To reach the bottom of a 5 mm hole 40 mm deep, a hand-held hardness tester has a slim nose that stands squarely on the work while a ball-tipped stem strikes through it; 3,000 are made a year, for dusty yards at 0 to 40 °C. Ahead of its rear face, which is clamped against the guide tube's end (8.18 mm outside, 6.5 mm bore) and stops the stem's head (6.44 mm), a collar gives it an 8.2 mm counterbore 1 mm deep and then a 6 H7 bore 7 mm long, with two M3 set screws 90° apart at 3 mm. The stem is 2.6 mm and its ball 2.78 mm across; at rest the ball's front lies 58.5 mm ahead of that face and must stand 1.8 mm out, air must escape at the blow, and the tip takes 20 N along or across.

Hole and ball leave little room for a wall. An outside of 4.2 mm clears the 5 mm hole by 0.4 mm a side, and a 3.1 mm bore clears the ball by 0.16 mm, so 0.55 mm of wall remains. Across the tip, 20 N x 48.7 mm = 974 N mm at the collar; on 5.1 mm³ that is 190 MPa. I therefore turn it from cold-drawn 304 stainless, which yields above 500 MPa and resists rust outdoors. It is turned in short steps, as so slim a tube would bend away from the tool.

The length of 56.7 mm lets the ball stand out 1.8 mm and leaves 48.7 mm clear of the collar. A 5.99 mm shank keeps the set screws off the thin wall, and an 8 mm flange, 1 mm thick, is drawn square against the guide tube. Four notches in the rim, 0.6 mm wide and 1.4 mm deep, let air out when the tip stands on the work. Along the nose, 20 N on the 5 mm² left there is 4 MPa.

CAD program (FreeCAD, mm):

```python
"""Nose tube. Its tip is at z = 0 and its rear face, from which the brief measures, at z = 56.7."""

import FreeCAD as App
import Part
from FreeCAD import Vector

EDGE = 0.3
NOSE_D = 4.2
NOSE_BORE = 3.1
NOSE_L = 56.7
VENT_W = 0.6
VENT_L = 1.4
SEAT_D, SEAT_L, NOSE_FLANGE_D, NOSE_FLANGE_L = 6, 7, 8, 1
FIT = 0.02


def barrel(d, z0, z1):
    return Part.makeCylinder(d / 2, z1 - z0, Vector(0, 0, z0))


def rims(shape, *heights):
    """The round edges at those heights."""
    return [e for e in shape.Edges
            if isinstance(e.Curve, Part.Circle) and any(abs(e.Curve.Center.z - z) < 1e-3 for z in heights)]


flange = NOSE_L - NOSE_FLANGE_L
nose = barrel(NOSE_D, 0, NOSE_L)
seat = barrel(SEAT_D - FIT / 2, flange - SEAT_L, flange)  # a thick shank takes the set screws
seat = seat.makeChamfer(EDGE / 2, rims(seat, flange - SEAT_L))
collar = barrel(NOSE_FLANGE_D, flange, NOSE_L)  # the nose's own flange, which the separate collar draws square onto the guide tube's end
nose = nose.multiFuse([seat, collar]).removeSplitter()
nose = nose.cut(barrel(NOSE_BORE, 0, NOSE_L))

vent = Part.makeBox(2 * NOSE_D, VENT_W, VENT_L, Vector(-NOSE_D, -VENT_W / 2, 0))
for angle in (0, 90):
    nose = nose.cut(vent.rotated(Vector(0, 0, 0), Vector(0, 0, 1), angle))

result = nose.removeSplitter()
Part.show(result)
```
